- Lifts one corner of an indoor quadcopter, below its motor, turning anticlockwise seen from above. Two per aircraft: 6,000 a year.
- Datum (mm): motor's lower face, on the rotor axis; sizes go downward.
- Motor: pilot pin 1.5 across, 3 long; two M2 threads, 4.3 deep, at 2.5 either side of the axis.
- Thrust: 2.2 N at 14,300 rpm, 4.3 N at 20,000 rpm; torque at most 0.058 N m.
- It runs backward briefly, to right the aircraft.
- Neighbours: next rotor's axis 105 away; fins at radius 53.6; beyond radius 48 the spine's floor comes down to 1.7; battery tray from 11 down.
- Bumps and house dust; blades get changed in the field.

With the next axis 105 mm away, a tip radius of 50.8 mm leaves 3.4 mm between rotors. Within that disc, five blades give the area for 4.3 N without more speed.

Glass-filled nylon stands knocks and fills thin blades. Edges are at least 0.7 mm thick, so that the melt reaches them. Each blade flattens from about 25° at radius 21 to 12° at the tip, where its leading edge lies 5.6 mm down; that passes under the spine's floor by about 3 mm.

Spin loads the root most. Measured upright, the blade thickens from 1.5 mm at radius 31 to 3.2 mm where it flares into the hub. I estimate 30 MPa there at 20,000 rpm and 50 at the corner; a spin test must confirm it.

Reversing would loosen a single nut, so two M2 screws clamp a 3.2 mm web and the pilot centres it. The hub is hollow below the web. One of two bosses inside takes the gate, away from the motor's face; the other balances it.

The model, in CadQuery:

```python
"""Propeller ccw."""

import math
import cadquery as cq

SIDES = (1, -1)
DRAFT = 1
PILOT_D = 1.5
PROP_SCREW_R = 2.5
BLADES, HUB_R, HUB_H, HUB_WEB, BLADE_LAND, BLADE_CROWN = 5, 6.2, 9, 3.2, 0.7, 1.4
BLADE = [(5.6, -18, 7.1, 51, 2.2, 3.8), (7, -8, 7.3, 48, 2, 3.2), (9, -3, 7.6, 47, 1.8, 2.7), (12, -1, 7.9, 46, 1.4, 2.3), (21, -2, 8.3, 39, 1.4, 1.7), (31, -2, 8.3, 29, 2.3, 1.5),
         (41, -3, 8.2, 19, 3.7, 1.3), (47, -4, 8, 13, 4.8, 1.2), (50.8, -4, 7.8, 8, 5.6, 1.1)]
PROP_GATE_R, PROP_GATE_D = 4.2, 2.8
UP = (0, 0, 1)


def slope(degrees):
    return math.tan(math.radians(degrees))


def polar(r, degrees):
    return r * math.cos(math.radians(degrees)), r * math.sin(math.radians(degrees))


def post(u, v, d, start, end):
    length = abs(end - start)
    return cq.Workplane(obj=cq.Solid.makeCone(d / 2, d / 2 - length * slope(DRAFT), length, cq.Vector(u, v, start), cq.Vector(0, 0, end - start)))


def blade_chord(r, back_angle, back_drop, front_angle, front_drop, thick):
    """The upright plane of one blade section, from its trailing edge; the chord's run and rise."""
    back, front = cq.Vector(*polar(r, back_angle), 0), cq.Vector(*polar(r, front_angle), 0)
    way = (front - back).normalized()
    return cq.Plane(back - cq.Vector(0, 0, back_drop), way, way.cross(cq.Vector(UP))), (front - back).Length, back_drop - front_drop


def blade_camber(run, rise, lift=lambda share: 0):
    return [(t * run, t * rise + 0.12 * run * t * (1 - t) + lift(share)) for t, share in ((0, 0), (0.25, 0.7), (0.5, 0.97), (0.75, 0.9), (1, 0))]


def blade_section(row):
    """Toward the root the edges thicken with the section and the trailing edge sweeps back, so that the blade flares into the hub."""
    (plane, run, rise), land = blade_chord(*row), max(BLADE_LAND, row[-1] - BLADE_CROWN)
    upper, lower = [blade_camber(run, rise, lambda share: s * (land + (row[-1] - land) * share) / 2) for s in SIDES]
    knots = list(range(len(upper)))
    return (
        cq.Workplane(plane)
        .spline(upper, parameters=knots)
        .lineTo(*lower[-1])
        .spline(lower[::-1], parameters=knots)
        .close()
        .val()
    )


def make_propeller_ccw():
    """Hangs from z = 0. Motor face: 1.5 mm pilot and two M2, 5 apart."""
    blade = cq.Solid.makeLoft([blade_section(row) for row in BLADE])
    blades = cq.Workplane().polarArray(0, 0, 360, BLADES).eachpoint(lambda loc: blade.moved(loc))
    propeller = (
        cq.Workplane()
        .circle(HUB_R)
        .extrude(-HUB_H)
        .faces("<Z")
        .edges()
        .fillet(0.6)
        .union(blades)
        .cut(post(0, 0, 9.4, -HUB_H, -HUB_WEB))
        .cut(cq.Workplane().circle((PILOT_D + 0.05) / 2).extrude(-HUB_H))
        .cut(cq.Workplane().pushPoints([(s * PROP_SCREW_R, 0) for s in SIDES]).circle(2.1 / 2).extrude(-HUB_H))
    )
    for s in SIDES:
        # A boss in the hollow takes the gate, away from the motor's face; the second one balances it
        propeller = propeller.union(post(0, s * PROP_GATE_R, PROP_GATE_D, -HUB_WEB, -HUB_H))
    return propeller


result = make_propeller_ccw()
```
